- Closes a window in the floor of an electric chassis and carries the vehicle's controller, which is taken out downward for service.
- The window is 186 x 146 with 10 mm corners, in 3 mm steel. The floor's underside is flat for 25 mm all round.
- Datum: the window's middle. The circuit board has M3 holes at (±59, ±39).
- A hood over the board seals against the lid's upper face with a 3 mm rubber cord. Its flange is 178 x 138, with M4 holes at x 0 and ±82, y ±62.
- No water may reach the board through the lid.
- Underneath: puddles, grit and stones, about 180 mm above the road when laden.
- 60 a year.

Water under the hood is the risk, so no screw may pass through the lid inside the sealing cord. The board and hood stand on studs pressed into the lid: four M3 in 3 mm holes and six M4 in 4 mm holes. The studs fill their holes.

The lid is a flat plate of 3 mm S235, as thick as the floor that it completes, since it meets the same stones. It is laser-cut, the stud holes are drilled to size for the press fit, and tumbling breaks the edges before coating.

At 230 x 190 it overlaps the window by 22 on every side. That leaves room for six M5 screws outside the window, at (±104, ±50) and (0, ±84). The flat seat also gives the hood's cord an even face.

The part in OpenSCAD (millimetres):

```openscad
// Belly lid. It carries the controller board and its case on self-clinching studs, which leave no hole open.

$fn = 96;

tray_t = 3;
controller_screws = [for (x = [-59, 59], y = [-39, 39]) [x, y]];
case_studs = [for (x = [-82, 0, 82], y = [-62, 62]) [x, y]];
belly_lid = [230, 190];
belly_screws = [
    for (e = [-1, 1], s = [-1, 1]) [e * 104, s * 50],
    for (s = [-1, 1]) [0, s * 84]
];
clearance_5 = 5.5;
eps = 0.01;

// Cylinders that start at the points and run up through the lid.
module holes(points, d, depth) {
    for (p = points)
        translate([p[0], p[1], -eps])
            cylinder(d = d, h = depth + 2 * eps);
}

// Extrudes a rounded rectangle that is centred on the origin.
module slab(size, r, length) {
    linear_extrude(length)
        offset(r = r)
            square([size[0] - 2 * r, size[1] - 2 * r], center = true);
}

difference() {
    slab(belly_lid, 10, tray_t);
    holes(belly_screws, clearance_5, tray_t);
    holes(controller_screws, 3, tray_t);
    holes(case_studs, 4, tray_t);
}
```
